On the back of a toy robot's head a child slides a knob sideways to switch it on. The switch itself sits inside, on a circuit board, and has a lever that is too small for fingers.

Take the inner face of the head's rear wall as zero, outward positive.
- The wall is 1.8 mm thick. Its slot is 9.8 mm long and 7.8 mm high, with round ends.
- The lever is 1.5 × 1.5 mm, centred on the slot's height, and ends at +2.3 mm. It moves 1 mm to each side of the slot's middle.
- Behind the wall there is a recess 14.8 mm wide and 8.1 mm high; the switch's body begins at −3.7 mm.

The knob goes on before the two halves of the head close round it. It must not fall out afterwards and may stand up to 4 mm proud. We build 100,000 robots a year.

One small ABS moulding does it, with no fastener: the lever drives the knob, and the wall keeps it in.

The part that shows is a round button, 7.4 mm across, with 0.2 mm of play above and below in the slot. It stands 3.3 mm proud, and its rim is rounded 2.4 mm, so a finger can push it from either side.

Behind the wall it carries a plate, 12 × 7 mm and 1.2 mm thick. The plate is longer than the 9.8 mm slot, so the knob cannot be pulled out. With the knob at one end of its travel, the plate's trailing end still covers the slot's round end, though at mid-height by only 0.1 mm, so a hard pull there is to be tested. The recess gives the plate room over the whole 2 mm.

A pocket from the back, 1.7 mm wide, slips over the 1.5 mm lever and takes 3.6 mm of its length. It is 4.6 mm high, so only the sideways fit has to be close.

The model, in CadQuery:

```python
"""Switch knob. z points outward; z = 0 is the front of the plate, which lies 0.1 mm behind the inner face of the head's rear wall."""

from math import radians, tan
import cadquery as cq

FINE_DRAFT = 0.7  # on ribs, bosses and bores
KNOB_D = 7.4

knob = cq.Workplane("XY").circle(KNOB_D / 2).extrude(5.2).faces(">Z").edges().fillet(2.4)
plate = cq.Workplane("XY").rect(12, 7).extrude(-1.2).edges("|Z").fillet(1.5)

# the fork for the switch's lever
depth = 3 + 1.2
more = 2 * depth * tan(radians(FINE_DRAFT))
fork = (
    cq.Workplane("XY", origin=(0, 0, -1.2))
    .rect(1.7 + more, 4.6 + more)
    .extrude(depth, taper=FINE_DRAFT)
)

result = knob.union(plate).cut(fork)
```
